This piece stands between the two halves of a roller's vibrating drum and joins everything inside them to the suspension above. 800 a year.

Datum: axle; x along travel, y up, in mm.
- Drum rims: 46 apart, 243 radius.
- Exciter housings, both faces: 256 spigots with O-rings, eight M12 on a 282 circle from 14°, oil between them.
- Motor supports, both faces: six M16 on a 366 circle at 40, 65, 125, 185, 255 and 322°. The far face mirrors both patterns.
- Suspension tubes: 63.5 diameter at (±247.5, 247.5).
- Scrapers: M12 through-bolts at (±240.4, 170.6) and (±285.2, 74.5).
- Hoses: a row 94 wide, from y = 162 to above the rims, with 3 mm lining.
- Hose covers, both faces: M6 through-bolts at (±60, 214) and (±60, 262).
- Tie-down: 35 shackle pin at the outer end.

Oil must be drained and filled from outside. Side load: 4.9 kN at the ground, 261.5 below the axle.

The 46 mm gap sets the thickness. I take 31.75 mm S355 plate, which leaves 7.1 mm to each rim for hose covers. It is plasma-cut, except for the holes of 16 mm and less, which are too small for plasma in this thickness and are drilled; the spigot bore and tube seats are then milled, and threads are cut in a jig.

The side load bends the plate most at the height of the tubes: 4.9 kN × 0.51 m = 2.5 kN m over about 385 mm of net width, or 39 MPa at most. Thickness is needed more for threads. Screws enter from both faces, and because the patterns are mirrored, they miss each other.

The slot is 102 mm wide and runs from y = 158 to 336, so the hoses leave above the drums. Two 10.5 mm oil ways are drilled from notches in the rim, with 10.6 mm of plate on each side. One drains at the bottom; the other, at y = -90, fills and shows the level.

The bore has 1 mm lead-ins for the O-rings. The tie-down eye has a 38.5 mm hole.

The part in build123d (millimetres):

```python
"""Support plate. x runs along travel, away from the end with the tie-down, y up; the origin is the axle, on one face."""

import math
from build123d import *

T32 = 31.75
TOOLING_D = 6.6  # holes that hold a large plate on the mill's table
CLEAR = {3: 3.4, 4: 4.5, 5: 5.5, 6: 6.6, 8: 9, 10: 11, 12: 13.5, 16: 17.5, 20: 22}
SCRAPER_R = 297
SCRAPER_ANGLE = 25
SCRAPER_BOLT = (-7, 53)
SUPPORT_R = 235
SUPPORT_TOP = 352
HAUL_EYE, HAUL_EYE_D, HAUL_HOLE = (-283, 10), 76, 38.5
HOSE_SLOT = (102, 158, 336)
SLOT_CORNER = 8
SLOT_COVER = (138, 206, 272)
SLOT_SCREW_X = 60
DRAIN_FLAT, LEVEL_FLAT, OIL_LEVEL, PLUG_NOTCH, NOTCH_CORNER = -225, -200, -90, 30, 4  # the exciter's plugs, in the plate's rim
CUSHION_R = 350
CUSHION_ANGLES = (45, 60, 90)
TUBE_D = 63.5
SPIGOT_D = 256
LEAD_IN = 1


def outline(points, inset=0.0):
    """A sketch through (x, y) or (x, y, corner radius) points, made smaller all round by inset."""
    with BuildSketch(mode=Mode.PRIVATE) as sketch:
        turn = sum(a[0] * b[1] - a[1] * b[0] for a, b in zip(points, [*points[1:], points[0]]))
        Polygon(*[p[:2] for p in (points if turn > 0 else points[::-1])], align=None)
        for x, y, radius in (p for p in points if len(p) == 3):
            fillet(sketch.vertices().sort_by_distance((x, y, 0))[0], radius)
        if inset:
            offset(amount=-inset, kind=Kind.INTERSECTION)
    return sketch.sketch


def both_sides(points):
    """The right half of a symmetric outline, completed."""
    return [*points, *[(-p[0], *p[1:]) for p in reversed(points) if p[0]]]


def polar(radius, angle):
    return radius * math.cos(math.radians(angle)), radius * math.sin(math.radians(angle))


def circle_of(count, radius, start=0):
    return [polar(radius, start + 360 * k / count) for k in range(count)]


END = Plane((0, 0, 0), (1, 0, 0), (0, -1, 0))


def holes(d, points):
    """Round holes in the sketch that is being drawn."""
    with Locations(*points):
        Circle(d / 2, mode=Mode.SUBTRACT)


def revolved(profile):
    """A solid of revolution about z from (diameter, z) points."""
    with BuildPart(mode=Mode.PRIVATE) as part:
        revolve(END * outline([(p[0] / 2, *p[1:]) for p in profile]), Axis.Z)
    return part.part


def blind(d, mouth, way, deep, drill=None):
    """A drilled hole with its point; with drill, it is tapped to d for deep and drilled on at the core size."""
    core, bottom = drill or (d, deep)
    shape = [(0, -1), (d, -1), (d, deep), *([(core, deep), (core, bottom)] if drill else []), (0, bottom + 0.3 * core)]
    add(Plane(mouth, z_dir=way).location * revolved(shape), mode=Mode.SUBTRACT)


HOUSING_SCREWS = circle_of(8, 141, 14)  # turned off the plate's axes, so that the two sides' screws miss each other
BELL_SCREWS = [polar(183, angle) for angle in (40, 65, 125, 185, 255, 322)]  # clear of the openings in the motor support's foot, of the oil ways and of the other side's screws
CUSHION_ARC = [polar(CUSHION_R, angle) for angle in sorted({*CUSHION_ANGLES, *[180 - angle for angle in CUSHION_ANGLES]})]
TUBES = [CUSHION_ARC[0], CUSHION_ARC[-1]]
SLOT_SCREWS = both_sides([(SLOT_SCREW_X, SLOT_COVER[1] + 8), (SLOT_SCREW_X, SLOT_COVER[2] - 10)])


def scraper_point(radial, tangential, way=1):
    """A point of the support plate, given from a scraper bar's centre."""
    (x, y), (u, v) = polar(SCRAPER_R + radial, SCRAPER_ANGLE), polar(tangential, SCRAPER_ANGLE + 90)
    return way * (x + u), y + v


SCRAPER_SCREWS = [scraper_point(SCRAPER_BOLT[0], k * SCRAPER_BOLT[1], way) for way in (1, -1) for k in (1, -1)]
OIL_WAYS = [((0, DRAIN_FLAT, T32 / 2), (0, 1, 0), -DRAIN_FLAT - SPIGOT_D / 2 + 5), ((LEVEL_FLAT, OIL_LEVEL, T32 / 2), (1, 0, 0), 118)]
OIL_THREAD, OIL_DRILL = (12, 1.5, 14), 10.5  # diameter, pitch, depth
lead_in = LEAD_IN

lug = lambda way: [(way * 200, -60), (*scraper_point(24, -85, way), 25), (*scraper_point(24, 25, way), 40),
                   (way * (TUBES[0][0] + 66), TUBES[0][1] + 5, 45), (way * (TUBES[0][0] + 20), TUBES[0][1] + 60, 45), (way * 75, SUPPORT_TOP, 60)]
wide, low, high = HOSE_SLOT
with BuildPart() as plate:
    with BuildSketch() as plan:
        Circle(SUPPORT_R)
        add(outline([*lug(1), *lug(-1)[::-1]]))
        with Locations(HAUL_EYE):
            Circle(HAUL_EYE_D / 2)
        holes(HAUL_HOLE, [HAUL_EYE])
        holes(SPIGOT_D, [(0, 0)])
        holes(TUBE_D + 0.2, TUBES)
        with Locations((0, (low + high) / 2)):
            RectangleRounded(wide, high - low, SLOT_CORNER, mode=Mode.SUBTRACT)
        holes(12, both_sides(HOUSING_SCREWS))
        holes(16, both_sides(BELL_SCREWS))
        holes(CLEAR[12], SCRAPER_SCREWS)
        holes(TOOLING_D, both_sides([(105, -185), (210, 45), (110, 255)]))
        holes(CLEAR[6], SLOT_SCREWS)
        for (x, y, _), (u, v, _), _ in OIL_WAYS:
            with Locations((x - u * PLUG_NOTCH / 2, y - v * PLUG_NOTCH / 2)):
                RectangleRounded(PLUG_NOTCH, PLUG_NOTCH, NOTCH_CORNER, mode=Mode.SUBTRACT)
            rim = plan.vertices().filter_by(lambda corner: abs(math.hypot(corner.X, corner.Y) - SUPPORT_R) < 0.01)
            fillet(rim.sort_by_distance((x, y, 0))[:2], NOTCH_CORNER / 2)
    extrude(amount=T32)
    for mouth, inward, long in OIL_WAYS:
        blind(OIL_THREAD[0], mouth, inward, OIL_THREAD[2], (OIL_DRILL, long))
    if lead_in:
        chamfer(plate.edges().filter_by(GeomType.CIRCLE).filter_by(lambda e: abs(2 * e.radius - SPIGOT_D) < 0.01), lead_in)

result = plate.part
```
